Wires leave the hollow shaft of a robot's wrist joint through a hole in an aluminium flange, then bend away into the next link. They twist up to 270° each way, all day, and the metal edge would cut them. Design something to protect them there.

The hole is Ø11.9 and 3.2 deep from the flange's inner face, then steps down to the Ø10 wire way. Around it on that face, screw heads leave a free circle of Ø18.5. The wires are a supply pair, a thin bus and a fine coax with PTFE insulation, together inside a 6.5 circle; keep the way as open as you can.

There is no load but the wires' rubbing. Some gear grease may reach it. It must stay put without a separate fastener, at 0 to 50 °C. Three per robot, so 3,000 a year.

A soft edge spares PTFE insulation better than a polished metal one, and rubber can hold itself in the hole. NBR stands the grease.

It is a small flanged sleeve. The neck is Ø12.4 in the Ø11.9 hole, a 0.5 squeeze that grips without glue. It is 3 long, 0.2 short of the step, so the lip seats first.

The bore is 10, matching the wire way. Pressed in, it closes to about 9.4, still well over the 6.5 that the wires need.

The lip is Ø14.4 and 1.2 thick. It covers the metal edge and stays 2 mm clear of the screw heads. Its inner edge is rounded to 1 mm, because that is where the wires bend and rub as they twist. The plain round shape presses many at a time in one flat mould.

The part in build123d (millimetres):

```python
"""Small wire guard."""

import math
from build123d import *

EFFICIENCY = 0.8
CLOSE_PLAY = 0.02
BEARING_PRESS = 0.01
KEY_PIN = (4, 8)
JOINT_SEAL_WIDTH = 5
SEAL_DEPTH = 1.25


class LARGE_SEAM:
    name, d, ring, band = "Large", 115, 7, 12
    spigot, bore, length = 102, 90, 15.5
    screw, screw_length, screws, screw_at = 4, 10, 12, 11


class ELBOW_SEAM(LARGE_SEAM):
    name, d = "Elbow", 95
    spigot, bore = 82, 70


class SMALL_SEAM:
    name, d, ring, band = "Small", 85, 4, 9
    spigot, bore, length = 75, 65, 10.5
    screw, screw_length, screws, screw_at = 3, 8, 8, 7.5


for seam in (LARGE_SEAM, ELBOW_SEAM, SMALL_SEAM):
    seam.pilot = seam.spigot - CLOSE_PLAY
    seam.gland, seam.slot_floor = seam.pilot + 2 * SEAL_DEPTH, seam.screw_at - KEY_PIN[0] / 2 - 0.5


class LARGE:  # J1, J2, J3
    name, seam, d, top, out, port = "Large", LARGE_SEAM, 120, 80, -80, 66
    neck, blend, rim, trim, cap_round, dish, post_circle, post_angles = 110, 18, 30.2, 42.5, 6, 86, 100, (45, 135, 225, 315)
    room, deck, sleeve, lug_circle, lug_angles = 110, -6, 86, 87, (67.5, 157.5, 247.5, 337.5)
    gear, gear_face, gear_seat, gear_d, gear_flange, gear_pilot = 25, -57, -15, 107, 16, 67
    gear_circle, gear_screw, gear_screws, gear_screw_length = 96, 5, 8, 25
    case_d, rollers, nose, inner_ring, spline = 86, 70, 64, 14, 64
    out_circle, out_screw, out_screws, out_screw_length = 42, 8, 8, 16
    bearing, shaft, bearing_d, bearing_w, inner_race, front_bearing = "6805", 25, 37, 7, 28.8, -8.5
    stator, air_gap, stack, winding, rotor_seat, collar = 80, 49, (0, 30), 5, 28, 29.6
    tube, guide, guide_d, nut_thread, shaft_seal_width, joint_seal = 15, "6702", 21, 20, 5, (100, 110)
    well, star_hub, pin_radius, pin_angle, key_angle, pad_angles = 93, 44, 47.8, 100, 0, (160, 219)
    channels = dict(port=(33, 13), motor=(294, 13), brake=(120, 7))  # angle and width of the wires' ways past the brake
    peak, speed, watts, amps = 157, 180, 550, 10.3
    brake_seat, brake_force = 35, 500
    plug, motor_plug, motor_nets, bundle = "XT30 2", "MR30 3", ("U", "V", "W"), 3.2
    grams = dict(outer=620, inner=330, circular=310, flex=70, cam=170, stator=740, rotor=260, spring=9)


class SMALL:  # J4, J5, J6
    name, seam, d, top, out, port = "Small", SMALL_SEAM, 90, 60, -57, 49
    neck, blend, rim, trim, cap_round, dish, post_circle, post_angles = 81, 14, 22.7, 33, 5, 58, 71, (60, 180, 300)
    room, deck, sleeve, lug_circle, lug_angles = 81, -5, 59, 61, (90, 210, 330)
    gear, gear_face, gear_seat, gear_d, gear_flange, gear_pilot = 17, -41, -12, 79, 13, 48
    gear_circle, gear_screw, gear_screws, gear_screw_length = 71, 4, 6, 20
    case_d, rollers, nose, inner_ring, spline = 63, 50, 45, 11, 43
    out_circle, out_screw, out_screws, out_screw_length = 27, 5, 6, 12
    bearing, shaft, bearing_d, bearing_w, inner_race, front_bearing = "6803", 17, 26, 5, 19.9, -7
    stator, air_gap, stack, winding, rotor_seat, collar = 52, 32.5, (2, 14), 3.2, 19.5, 21.6
    tube, guide, guide_d, nut_thread, shaft_seal_width, joint_seal = 12, "6701", 18, 16, 3, (72, 81)
    well, star_hub, pin_radius, pin_angle, key_angle, pad_angles = 65, 33, 34.2, 128, 180, (188, 250)
    channels = dict(port=(44, 10), motor=(278, 11), brake=(158, 7))
    peak, speed, watts, amps = 54, 225, 150, 2.8
    brake_seat, brake_force = 25, 150
    plug, motor_plug, motor_nets, bundle = "Micro-Fit 2x1", "Micro-Fit 2x3", ("WINDING", None, "GND", "W", "V", "U"), 2.1
    grams = dict(outer=270, inner=135, circular=160, flex=25, cam=70, stator=150, rotor=48, spring=2.5)


RUNNING_GAP = 0.5
BEARING_LIP = 1.2
PLATE_THICK = 4
STAR_LIFT = 1.8
STAR_THICK = 1.5
STAR_GAP = 0.3
SPRING_GAP = 3
BRAKE_SHIM, ENCODER_SHIM = (5, 0.5), (1.5, 0.3)  # width, and middle thickness: each is picked when the module is built
NUT_PILOT = 1.4
NUT_THREAD = 4.2
PIN_D = 5
CAP_POST = 12
BOARD_THICK = 1.6
TUBE_WALL = 1
GUIDE_WIDTH = 4
RING_THICK = 2
READER_GAP = 1.3
GUARD_LIP, GUARD_WALL, GUARD_LENGTH, GUARD_PRESS = 1.2, 1.2, 3, 0.5
for s in (LARGE, SMALL):
    s.bottom = s.out + s.seam.ring + s.seam.band + RUNNING_GAP
    s.gear_bore, s.lip_bore, s.web = s.gear_d + 1, s.bearing_d - 3, s.front_bearing + s.bearing_w
    s.plate, s.trough = s.top - 36, s.stack[0] - s.winding - 0.8
    s.sleeve_top, s.rear_bearing = s.plate - PLATE_THICK, s.plate - BEARING_LIP - s.bearing_w
    s.star_top = s.plate + STAR_LIFT + STAR_THICK
    s.spring_foot = s.star_top + STAR_THICK + BRAKE_SHIM[1]
    s.spring_seat, s.nut = s.spring_foot + SPRING_GAP, s.plate + STAR_LIFT + ENCODER_SHIM[1]
    s.shoulder = s.nut + NUT_PILOT
    s.guide_seat = s.shoulder + NUT_THREAD
    s.rings = s.guide_seat + GUIDE_WIDTH
    s.tube_top, s.tube_bore = s.rings + RING_THICK, s.tube - 2 * TUBE_WALL
    s.board = s.tube_top + READER_GAP
    s.plate_d, s.star_d, s.cap_seat = s.room - 2, 2 * (s.pin_radius - STAR_GAP) - PIN_D, s.board + BOARD_THICK + CAP_POST
    s.cup_floor, s.seal_floor = s.out + s.seam.length + RUNNING_GAP, s.bottom + JOINT_SEAL_WIDTH + 0.2
    s.cam_bore, s.cam_top, s.journal = s.shaft - 1, s.gear_seat - 0.5, s.shaft + BEARING_PRESS
    s.rated = round(EFFICIENCY * s.watts / math.radians(s.speed))


def chamfered(profile):
    """Corners (diameter, z, chamfer) as plain corners (diameter, z)."""
    corners = []
    for k, (d, z, *cut) in enumerate(profile):
        if not cut:
            corners.append((d, z))
        for other in (profile[k - 1], profile[(k + 1) % len(profile)]) if cut else ():
            share = cut[0] / math.hypot((other[0] - d) / 2, other[1] - z)
            corners.append((d + (other[0] - d) * share, z + (other[1] - z) * share))
    return corners


def turned(profile, mode=Mode.ADD):
    """Revolves a profile of (diameter, z) about z."""
    with BuildSketch(Plane.XZ) as half:
        corners = [(-d / 2, z) for d, z in chamfered(profile)]
        with BuildLine():
            Polyline(*corners, close=True)
        make_face()
    return revolve(half.sketch, Axis.Z, mode=mode)


def guard_seat(s):
    return s.tube_bore + 2 * GUARD_WALL - GUARD_PRESS


s = SMALL

seat, bore = guard_seat(s) + GUARD_PRESS, s.tube_bore
with BuildPart() as part:
    turned([(bore, -GUARD_LENGTH), (seat, -GUARD_LENGTH), (seat, 0), (seat + 2, 0), (seat + 2, GUARD_LIP), (bore, GUARD_LIP)])
    fillet(part.edges().group_by(Axis.Z)[-1].filter_by(GeomType.CIRCLE).sort_by(SortBy.RADIUS)[0], 1)

result = part.part
```
